Between two upright plates, a robot's screen tilts on a steel shaft. The hub joins the plates and carries the shaft's bearings. Sizes are from the hub's middle, along its axis.
- Plates: 3 mm thick, inner faces at ±10 mm, outer faces at ±13 mm, each with a reamed 13 mm hole, chamfered 0.3 mm at the inner face.
- Friction discs are clamped against the outer faces of the plates; the hub must not hold them off.
- Shaft: 8 mm, in two wrapped bushes of 10 mm outside diameter and 8 mm length.
- Leads up to 3.5 mm thick pass around the hub inside a 38 mm bore.
- Slow tilting through 60°; up to 1000 N radially when someone leans on the screen and it meets its stop. The stop stands on one plate, so this load can enter the shaft on that side alone, 17 mm from the middle.
- Dry indoor air.
- 20 a year.

Everything here is round and must share one axis, so the hub is turned from aluminium bar, with both spigots and the bore cut in one chucking.

The middle is 16 mm across and exactly 20 mm long. Its shoulders set the distance between the plates and leave 11 mm around it for the leads. The spigots are 12.96 mm across, a close sliding fit in the 13 mm holes. The hub is 25.8 mm long overall, so each end lies 0.1 mm below the plate's outer face and the friction discs bear on the plates alone.

A 10 mm H7 bore takes both bushes and leaves a spigot wall of 1.5 mm. The stop can bring in the whole 1000 N at one side, 17 mm from the middle. The bushes lie 0.3 mm inside the hub's ends, so their middles are 8.6 mm out, and the nearer one takes 1000 × (17 + 8.6) / 17.2 = 1490 N, or 1490 / (8 × 8) = 23 MPa. Between the chamfers, the spigot touches its plate over 2.3 mm, with the middle 11.45 mm out. The nearer plate takes 1000 × (17 + 11.45) / 22.9 = 1240 N, or about 1240 / (13 × 2.3) = 41 MPa. Both are low for these materials. Small chamfers lead in the bushes and the plates.

The model, in CadQuery:

```python
"""Hinge hub. About its middle; its spigots lie in the plates, here called blades."""

import cadquery as cq

LEAD_IN = 0.3
BLADE_T = 3
BLADE_GAP = 20
BLADE_X = BLADE_GAP / 2 + BLADE_T
HUB_HALF = BLADE_X - 0.1
HUB_PLAY = 0.04
HUB_D = 16
HUB_SPIGOT = 13
BUSH_D = 10

spigots = (
    cq.Workplane("XY")
    .circle((HUB_SPIGOT - HUB_PLAY) / 2)
    .extrude(HUB_HALF, both=True)
    .edges("%CIRCLE")
    .chamfer(LEAD_IN)
)

hub = (
    spigots.union(cq.Workplane("XY").circle(HUB_D / 2).extrude(BLADE_GAP / 2, both=True))
    .faces(">Z")
    .workplane()
    .hole(BUSH_D)  # H7 for the bushes
    .edges("%CIRCLE")
    .edges(cq.selectors.RadiusNthSelector(0))  # The round edges of the bore.
    .chamfer(LEAD_IN)
)

result = hub
```
